- Drives the rotor gear of a toy quadcopter from a small coreless motor.
- Datum: the motor's front face, with distances measured along its shaft.
- Shaft: plain, 1.0 mm across, ending at 5.0 mm.
- Mating gear: acetal, module 0.3, 20°, 64 teeth, profile shift -0.15, teeth thinned 0.08 mm. It lies from 2.2 to 4.2 mm and can move 0.55 mm toward the motor. Centre distance 11.25 mm, growing slightly in damp air.
- Reduction wanted: about 5.8 to 1.
- The motor is fitted with this part already on it, through a 4.6 mm hole in a seat that ends at 1.0 mm.
- Speed up to 30,000 rpm; blocked, the motor gives 2.1 mN m.
- 400,000 a year, in room air and garden dust.

Eleven teeth give 64/11 = 5.82. That few would be undercut at 20°, and (17 - 11)/17 = 0.35 is the shift that just avoids it. The tips then measure 4.1 mm across and pass the 4.6 mm hole.

I mould it in PA6, which runs quietly on an acetal gear. The teeth are 3.8 mm long, from 1.2 to 5.0 mm, so they cover the gear wherever its end float puts it. A blocked motor puts 2.1/1.65 = 1.3 N on a tooth, which is little for a 2 mm face.

The bore is 0.93 mm for a press on the plain shaft, with a lead-in at its mouth. Under the roots 0.87 mm of wall remains to grip. A closed cap, 2.6 mm across and 0.8 mm thick, ends the bore: it stops the shaft when the part is pressed home, and takes a central gate, so the teeth fill evenly.

The part in FreeCAD (millimetres):

```python
"""Pinion. Its origin is at the shaft's end, 5.0 mm from the motor's front face, and z points toward the motor."""

import math
import FreeCAD as App
import Part
from FreeCAD import Vector

LEAD_IN = 0.3
CORELESS_MOTOR_SHAFT = 1.0  # shaft diameter
MODULE = 0.3
PINION_TEETH = 11
PINION_SHIFT = 0.35
PINION_THINNING = 0.02
DEDENDUM = 1.4  # in modules
PRESSURE_ANGLE = 20
PINION_FACE = 3.8
PINION_CAP_D, PINION_CAP_H = 2.6, 0.8
PINION_PRESS = 0.07


def round_seat(d, press, depth):
    """The room for a round part that is pressed in, along z from the mouth, with a lead-in."""
    lead_in = LEAD_IN / 2
    room = Part.makeCylinder((d - press) / 2, depth)
    return room.fuse(Part.makeCone(d / 2 + lead_in, d / 2 - press, lead_in + press)).removeSplitter()


def involute_teeth(teeth, shift, thinning):
    """A spur gear's outline, with a tooth on +x."""
    angle, pitch_r = math.radians(PRESSURE_ANGLE), MODULE * teeth / 2
    base_r, tip_r, root_r = pitch_r * math.cos(angle), pitch_r + MODULE * (1 + shift), pitch_r - MODULE * (DEDENDUM - shift)
    involute = lambda r: math.tan(a := math.acos(min(base_r / r, 1))) - a
    at_pitch = (MODULE * (math.pi / 2 + 2 * shift * math.tan(angle)) - thinning) / (2 * pitch_r)
    half = lambda r: at_pitch + involute(pitch_r) - involute(r)
    polar = lambda r, a: Vector(r * math.cos(a), r * math.sin(a), 0)
    start_r, step = max(base_r, root_r), 2 * math.pi / teeth
    flank = [start_r + (tip_r - start_r) * f for f in (0, 0.2, 0.55, 1)]
    edges = []
    for mid in (k * step for k in range(teeth)):
        sides = []
        for side in (-1, 1):
            curve = Part.BSplineCurve()
            curve.interpolate([polar(r, mid + side * half(r)) for r in flank])
            down = [curve.toShape()]
            if base_r > root_r:
                down.append(Part.LineSegment(polar(root_r, mid + side * half(base_r)), polar(base_r, mid + side * half(base_r))).toShape())
            sides.append(down)
        tip = Part.Arc(*(polar(tip_r, mid + s * half(tip_r)) for s in (-1, 0, 1))).toShape()
        root = Part.Arc(*(polar(root_r, mid + a) for a in (half(root_r), step / 2, step - half(root_r)))).toShape()
        edges += sides[0][::-1] + [tip] + sides[1] + [root]
    return Part.Face(Part.Wire(edges))


pinion = involute_teeth(PINION_TEETH, PINION_SHIFT, PINION_THINNING).extrude(Vector(0, 0, PINION_FACE))
cap = Part.makeCylinder(PINION_CAP_D / 2, PINION_CAP_H, Vector(0, 0, -PINION_CAP_H))
pinion = pinion.fuse(cap).removeSplitter()
seat = round_seat(CORELESS_MOTOR_SHAFT, PINION_PRESS, PINION_FACE)
seat = seat.rotated(Vector(0, 0, 0), Vector(1, 0, 0), 180).translated(Vector(0, 0, PINION_FACE))
pinion = pinion.cut(seat)

result = pinion
Part.show(result)
```
